- Closes the front of a frame on a tractor's nose, round the PTO shaft. Five needed a year.
- Datum: PTO axis, front face.
- Side plates: inner faces 285 mm either side; from about 5 mm below the axis downward their front edges fall back behind this plate. A top plate lies 175 mm above it.
- Two 15 mm cylinder lugs meet the back, 152 to 167 mm either side, from 85 to 160 mm up. Each can pull down with 27 kN, at a pin 143 mm behind the back, and is also welded under the top plate.
- PTO opening: 60 mm. A guard with a 150 mm foot is held by four M8 screws on a 100 mm circle, at 45°.
- Two M22 bulkhead couplers: 150 mm either side, 40 mm up.
- A bracket on two M12 screws: 136 and 244 mm to the right, 122 mm up.
- Outdoors, in mud and spray.

Everything this plate holds lies in one plane, so it is a flat laser-cut piece of 12 mm S355, welded in along the side plates, the top plate and the lugs.

The lugs set the strength. Taken as a beam between the side plates, it bends with 27 kN × 125 mm = 3.4 kN m. Its 165 mm height keeps that under 90 MPa, even beside the coupler holes. A lug's 75 mm seam, with a 5 mm fillet on both sides, would see 36 MPa of shear from the whole pull. It can't hold the lug alone, though: the pull acts 143 mm behind it, and those 3.9 kN m would bend it with over 400 MPa. The lug's seam under the top plate has to take that moment, and the top plate must be checked for it before the frame is welded.

The wings end 10 mm above the axis, just before the side plates fall back. Only a tongue 200 mm wide goes on down, to 100 mm below the axis, to back the guard's whole foot. Its corners are rounded at 70 mm.

At 12 mm the plate also takes the M8 and M12 threads directly, so those screws need no nuts behind it.

The model, in build123d:

```python
"""Front plate.

The origin is on the PTO axis, in the back face; z points forward to the front face, x to the tractor's left and y up.
"""

from functools import cache
from math import cos, radians, sin
from build123d import *

PLATE_T = 12
CHEEK_Y, CHEEK_TOP = 285, 585  # inner face, upper edge
PTO_Z, PTO_HOLE, GUARD_PCD = 410, 60, 100
GUARD_HOLES = [(GUARD_PCD / 2 * cos(radians(a)), GUARD_PCD / 2 * sin(radians(a))) for a in range(45, 360, 90)]
JAW_AT = (-700, -190, 495)
JAW_H = 74
JAW_SCREW_Y = 54
JAW_HOLES = [(JAW_AT[1] + y, JAW_AT[2] + JAW_H / 2 - PTO_Z) for y in (-JAW_SCREW_Y, JAW_SCREW_Y)]
COUPLER_HOLE, OUTLET_Y, OUTLET_Z = 22.5, 150, 450  # two couplers stand beside the PTO guard
SIDES = (-1, 1)


def outline(corners, plane=Plane.XY):
    """A sketch through corners (x, y), rounded where a radius follows: (x, y, r)."""
    with BuildSketch() as sketch:
        Polygon(*[c[:2] for c in corners], align=None)
        for x, y, radius in (c for c in corners if len(c) == 3):
            fillet(sketch.vertices().sort_by_distance((x, y, 0))[0], radius)
    return plane * sketch.sketch


def both_sides(half):
    """The corners of a symmetric outline, from those on its +x side."""
    return [*half, *[(-c[0], *c[1:]) for c in reversed(half)]]


@cache
def make_front_plate():
    with BuildPart() as plate:
        extrude(outline(both_sides([(100, -100, 70), (100, 10, 20), (CHEEK_Y, 10), (CHEEK_Y, CHEEK_TOP - PTO_Z)])), PLATE_T)
        Hole(PTO_HOLE / 2)  # the tractor's PTO shaft comes through here
        with Locations(*GUARD_HOLES):
            Hole(8 / 2)
        with Locations(*JAW_HOLES):
            Hole(12 / 2)
        with Locations(*[(s * OUTLET_Y, OUTLET_Z - PTO_Z) for s in SIDES]):
            Hole(COUPLER_HOLE / 2)
    return plate.part


result = make_front_plate()
```
